Grippers bolt to this part at the end of a robot arm. Depths are from the tool face, and angles from the dowel hole, counter-clockwise seen from the arm side.

- Tool side to ISO 9409-1-50-4-M6: 63 mm face, four M6 on a 50 mm circle, a 6 mm dowel hole on that circle 45° from them, and a 31.5 mm recess 6.2 mm deep.
- Arm side: a flat seat at 17.5 mm in a 58 mm bore. On a 50 mm circle it has four M4 threads, 7 mm usable, at 22.5° from the dowel hole and every 90°, and three 3.02 mm pin holes at 67.5°, 157.5° and 247.5°, within 0.02 mm.
- A light ring, 58.4 mm bore, surrounds the part from 8 to 16 mm.
- A circuit board lies at 12 mm: a 41 mm disc joined to an outer rim by four spokes 11 mm wide, in a cross that lines up with the dowel hole. Two M2 x 8 screws hold it on 3 mm spacers, 19.5 mm from the axis at 90° and 270°.
- Load: 18 kg centred 100 mm in front; 90 N m peak.
- 400 a year; tools are changed often.

The board's spokes have to pass from the middle to the rim, so the neck can't be a closed ring. I turn the part from bar and mill two crossing slots 12 mm wide. They leave four pillars, which carry the load to the seat.

I give the M6 threads 9 mm of engagement, 1.5 times their size, and the flange is only 8 mm thick. At 45° they run up into the pillars. Only 1 mm of metal is left there toward the 42 mm bore, and tools are changed often, so I choose 7075-T6.

Four M4 x 20 screws sit 4.5 mm under the tool face. At 22.5° they keep about 3 mm of metal to the M6 threads and to the dowel hole.

Three 3 mm pins, pressed in here, carry the twist: 90 / (3 × 0.025) = 1.2 kN each. The floor behind the recess is 2.8 mm thick. The board's screws stand outside it, in 9 mm of metal.

CAD program (CadQuery, mm):

```python
"""Tool plate. Its tool face lies at z = -53 and z runs toward the arm, so a depth is z + 53. The 6 mm dowel hole is on +X."""

import math
import cadquery as cq

LEAD = 0.5  # lead-in chamfer
SPIGOT_PLAY = 0.08  # off the neck, which goes into the 58 mm bore
DOWEL_ROOM = 0.8  # under a dowel's end
METRIC = {2: dict(pitch=0.4, clear=2.2, counterbore=4.2), 4: dict(pitch=0.7, clear=4.5, counterbore=7.5),
          6: dict(pitch=1, clear=6.6, counterbore=10.5)}
BOARD_T = 1.6
TOOL_BODY_Z, LIGHT_Z, TOOL_FACE_Z = -37, -45, -53
ISO_D, ISO_PCD, ISO_M, ISO_THREAD, ISO_RECESS, ISO_DOWEL, ISO_DEPTH = 63, 50, 6, 9, 31.5, 6, 6.2  # ISO 9409-1-50-4-M6
TOOL_BORE, NECK_D, NECK_IN = 42, 58, 1.5
TOOL_FLOOR_Z, LIGHT_SLOT = -44, 12  # the board's four spokes reach through the neck to its rim
PLATE_SCREW, PLATE_SCREW_ANGLE, PLATE_SINK = (4, 20), 22.5, 4.5
PLATE_DOWEL, PLATE_DOWEL_ANGLES = (3, 8), (67.5, 157.5, 247.5)
TOOL_POST_R = 19.5
TOOL_POST_H = 3
TOOL_POST_SCREW = (2, 8)


def polar(r, angle):
    return r * math.cos(math.radians(angle)), r * math.sin(math.radians(angle))


def around(n, start=0):
    return [start + 360 * k / n for k in range(n)]


UP, DOWN = 1, -1


def hole_shape(way, d, depth, head=None, through=False):
    """A drilled hole from the origin along Z; head is the diameter and depth of its wider start."""
    wall = [(d / 2, 0)]
    if head:
        across, deep = head
        wall = [(across / 2, 0), (across / 2, deep), (d / 2, deep)]
    end = depth if through else depth + 0.3 * d
    points = [(0, 0), *wall, (d / 2, depth), (0, end)]
    return cq.Workplane("XZ").polyline([(r, way * z) for r, z in points]).close().revolve(360, (0, 0), (0, 1))


def tapped(way, m, engaged):
    """A blind thread that runs 1.8 pitches past the screw, in a hole 1.8 pitches deeper."""
    p = METRIC[m]["pitch"]
    return hole_shape(way, round(m - p, 2), engaged + 3.6 * p, (m, engaged + 1.8 * p))


def clearance(way, m, depth, sink):
    return hole_shape(way, METRIC[m]["clear"], depth, (METRIC[m]["counterbore"], sink), through=True)


def drill(body, tool, spots, z):
    for x, y in spots:
        body = body.cut(tool.translate((x, y, z)))
    return body


NECK_TOP = TOOL_BODY_Z + NECK_IN
TOOL_POSTS = [(0, TOOL_POST_R), (0, -TOOL_POST_R)]
PLATE_SPOTS = [polar(ISO_PCD / 2, a) for a in around(4, PLATE_SCREW_ANGLE)]

neck, recess = (NECK_D - SPIGOT_PLAY) / 2, TOOL_FACE_Z + ISO_DEPTH
plate = (
    cq.Workplane("XZ")
    .polyline([
        (0, recess),
        (ISO_RECESS / 2, recess),
        (ISO_RECESS / 2, TOOL_FACE_Z + LEAD),
        (ISO_RECESS / 2 + LEAD, TOOL_FACE_Z),
        (ISO_D / 2 - LEAD, TOOL_FACE_Z),
        (ISO_D / 2, TOOL_FACE_Z + LEAD),
        (ISO_D / 2, LIGHT_Z),
        (neck, LIGHT_Z),
        (neck, NECK_TOP - LEAD),
        (neck - LEAD, NECK_TOP),
        (TOOL_BORE / 2, NECK_TOP),
        (TOOL_BORE / 2, TOOL_FLOOR_Z),
        (0, TOOL_FLOOR_Z),
    ])
    .close()
    .revolve(360, (0, 0), (0, 1))
)

floor = cq.Workplane("XY", origin=(0, 0, TOOL_FLOOR_Z))
plate = plate.cut(floor.rect(ISO_D, LIGHT_SLOT).extrude(NECK_TOP - TOOL_FLOOR_Z))
plate = plate.cut(floor.rect(LIGHT_SLOT, ISO_D).extrude(NECK_TOP - TOOL_FLOOR_Z))

# From the tool face
plate = drill(plate, tapped(UP, ISO_M, ISO_THREAD), [polar(ISO_PCD / 2, a) for a in around(4, 45)], TOOL_FACE_Z)
plate = drill(plate, hole_shape(UP, ISO_DOWEL, ISO_DEPTH), [(ISO_PCD / 2, 0)], TOOL_FACE_Z)
plate = drill(plate, clearance(UP, PLATE_SCREW[0], NECK_TOP - TOOL_FACE_Z, PLATE_SINK), PLATE_SPOTS, TOOL_FACE_Z)

# From inside
m, length = TOOL_POST_SCREW
plate = drill(plate, tapped(DOWN, m, length - BOARD_T - TOOL_POST_H), TOOL_POSTS, TOOL_FLOOR_Z)

# The three pins are pressed into this plate, and slide into the holes on the arm side.
plate = drill(plate, hole_shape(DOWN, PLATE_DOWEL[0], PLATE_DOWEL[1] / 2 + DOWEL_ROOM),
              [polar(ISO_PCD / 2, a) for a in PLATE_DOWEL_ANGLES], NECK_TOP)

result = plate
```
